Gear shaft in the waist of a welding robot. Heights are from the lower face of its lower bearing.

- It takes torque from a gear wheel and passes it to three planet gears.
- Bearings: two, 50 × 65 × 7, at 0 to 7 and 42 to 49. Their inner rings turn with the part.
- Planets: 36 teeth, module 1.25, on axes 52.5 mm out, with teeth from 9 to 18.
- Wheel: a separate ring, 122.5 across its tips, with a 54 bore, at 29 to 39. It comes on from above.
- A fixed cable tube, 45 mm across, stands in the middle over the full height.
- Load: 38 N m peak, reversing, at about 775 rpm, in grease.
- Needed: 1,500 a year.

The planets' centre distance asks for a sun of 48 teeth. Each planet then takes 38 / (3 × 0.03) = 422 N. The part is 16MnCr5, turned, hobbed, case-hardened and ground on its seats.

The tube sets the inside: a 46 bore leaves 0.5 mm all round. Both bearing journals are ground to 50.02 for a press fit, which leaves a wall of only 2 mm there.

The sun's teeth run from 8.5 to 18. Above them an 11 mm neck of 56.5 lies just below the tooth roots. With the large wheel in one piece with the shaft, the hob would strike it before leaving the sun. Since the wheel comes on afterwards, the neck is free for the hob.

The wheel's seat is 54.05, so a 54 bore shrinks on with 0.05 of interference. That holds an estimated 130 N m, over three times the peak, without a keyway in a wall of 4 mm.

The part in CadQuery (millimetres):

```python
"""J1 centre gear. The lower face of its lower bearing lies at z = 172."""

from math import acos, cos, degrees, pi, radians, sin, tan
import cadquery as cq

LEAD_IN = 0.5
PRESS = 0.02
BACKLASH = 0.08
SUN_MODULE, SUN_TEETH = 1.25, 48
RV_BACK = 57
RV_GEARS = (59, 68)
J1_FACE = 122
J1_TUBE = 45
CENTRE_BEARING = (50, 65, 7)
J1_WHEEL_Z = (201, 211)
J1_ROOF = 214


def polar(radius, angle):
    return radius * cos(radians(angle)), radius * sin(radians(angle))


def gear_outline(module, teeth, backlash=BACKLASH):
    """Involute teeth of 20 degrees, one of them on +X."""
    pitch = module * teeth / 2
    base, root, tip = pitch * cos(radians(20)), pitch - 1.25 * module, pitch + module

    def involute(r):
        return tan(acos(base / r)) - acos(base / r)

    def at(r, side, tooth):
        half = degrees((pi * module / 2 - backlash) / (2 * pitch) + involute(pitch) - involute(r))
        return polar(r, 360 * tooth / teeth + side * half)

    flank = [root + (tip - root) * f for f in (0, 0.1, 0.3, 0.6, 1)]
    outline = cq.Workplane("XY").moveTo(*at(root, -1, 0))
    for k in range(teeth):
        outline = (
            outline
            .spline([at(r, -1, k) for r in flank[1:]], includeCurrent=True)
            .lineTo(*at(tip, 1, k))
            .spline([at(r, 1, k) for r in flank[-2::-1]], includeCurrent=True)
        )
        if k < teeth - 1:
            outline = outline.lineTo(*at(root, -1, k + 1))
    return outline.close()


def tooth_gaps(module, teeth, start, end):
    return (
        cq.Workplane("XY")
        .circle(module * (teeth + 3) / 2)
        .extrude(end - start)
        .cut(gear_outline(module, teeth).extrude(end - start))
        .translate((0, 0, start))
    )


def stepped(steps, way):
    """Corners (radius, height) of a run of diameters; way is 1 outside and -1 in a bore."""
    points = []
    for k, (d, start, end) in enumerate(steps):
        r, edge = d / 2, d / 2 - way * LEAD_IN
        proud = [not 0 <= j < len(steps) or way * (d - steps[j][0]) > 1.5 for j in (k - 1, k + 1)]
        points += [(edge, start), (r, start + LEAD_IN)] if proud[0] else [(r, start)]
        points += [(r, end - LEAD_IN), (edge, end)] if proud[1] else [(r, end)]
    return points


SUN_Z = (J1_FACE + RV_GEARS[0] - 0.5, J1_FACE + RV_GEARS[1])
CENTRE_JOURNAL, CENTRE_NECK = CENTRE_BEARING[0] + PRESS, 56.5
WHEEL_SEAT = 54.05

outside = stepped([
    (CENTRE_JOURNAL, J1_FACE + RV_BACK - 7, J1_FACE + RV_BACK),
    (55, J1_FACE + RV_BACK, SUN_Z[0]),
    (SUN_MODULE * (SUN_TEETH + 2), *SUN_Z),
    (CENTRE_NECK, SUN_Z[1], J1_WHEEL_Z[0]),
    (WHEEL_SEAT, J1_WHEEL_Z[0], J1_ROOF),
    (CENTRE_JOURNAL, J1_ROOF, J1_ROOF + 7),
], 1)
bore = stepped([(J1_TUBE + 1, J1_FACE + RV_BACK - 7, J1_ROOF + 7)], -1)

gear = (
    cq.Workplane("XZ")
    .polyline(outside + bore[::-1])
    .close()
    .revolve(360, (0, 0, 0), (0, 1, 0))
    .cut(tooth_gaps(SUN_MODULE, SUN_TEETH, *SUN_Z))
)

result = gear
```
